Wanted: the wheel over which a stacker's lift chain runs at the top of the moving mast. There are two to a truck, so 600 a year.

The chain is leaf chain LH0844: 12.7 pitch, plates 12 deep, about 19.3 wide over its pins. Its two strands hang about 100 apart. Each strand pulls with 7.4 kN, so the wheel carries 14.8 kN.

It turns on a fixed 30 mm pin between two lugs 41 apart, with a 2 mm shim at each side, on two 6206 ball bearings (30 x 62 x 16). A bar sits 60 above the pin's axis to keep a slack chain from jumping off. Expect 250,000 lifts, with 800 mm of chain over the wheel each way.

Chain spacing sets the tread. With half the chain's 12 mm depth on each side, strands about 100 apart need a tread near 90, which is seven pitches and an easy bend for leaf chain.

The groove is 22 wide, giving the pins a little over 1 mm each side. The rims stand 7 above the tread, at 104 diameter. The keeper bar is then 8 clear of the rim but only 3 above the chain, so a slack chain can't climb out.

Between the shims there are 37 mm, and I make the wheel 36 wide. The two bearings fill 32 of that, and the 4 mm left is a rib with a 55 bore that they seat against. The outer rings turn with the wheel, so their seats are 0.03 under size for a press fit. C45, turned in two chuckings and blackened, leaves 14 mm of steel between tread and bearing.

CAD program (CadQuery, mm):

```python
"""Sheave. For leaf chain LH0844, on two 6206"""

import cadquery as cq

B6206 = (30, 62, 16)
PRESS_FIT = 0.03
SHEAVE_D, SHEAVE_TREAD, SHEAVE_W, SHEAVE_GROOVE, SHEAVE_RIB_D = 104, 90, 36, 22, 55


def mirrored(*points):
    """Half an outline and its image across v = 0."""
    return [*points, *[(p[0], -p[1]) for p in reversed(points)]]


def turned(*profile):
    """A solid of revolution from (diameter, z) points."""
    return (
        cq.Workplane("XZ")
        .polyline([(d / 2, z) for d, z in profile])
        .close()
        .revolve(360, (0, 0, 0), (0, 1, 0))
    )


w, g, seat, rib = SHEAVE_W / 2, SHEAVE_GROOVE / 2, B6206[1] - PRESS_FIT, SHEAVE_W / 2 - B6206[2]
half = [(SHEAVE_TREAD, g), (SHEAVE_D, g), (SHEAVE_D, w - 1), (SHEAVE_D - 2, w), (seat + 1, w), (seat, w - 0.5), (seat, rib), (SHEAVE_RIB_D, rib)]
sheave = turned(*mirrored(*half))

result = sheave
```
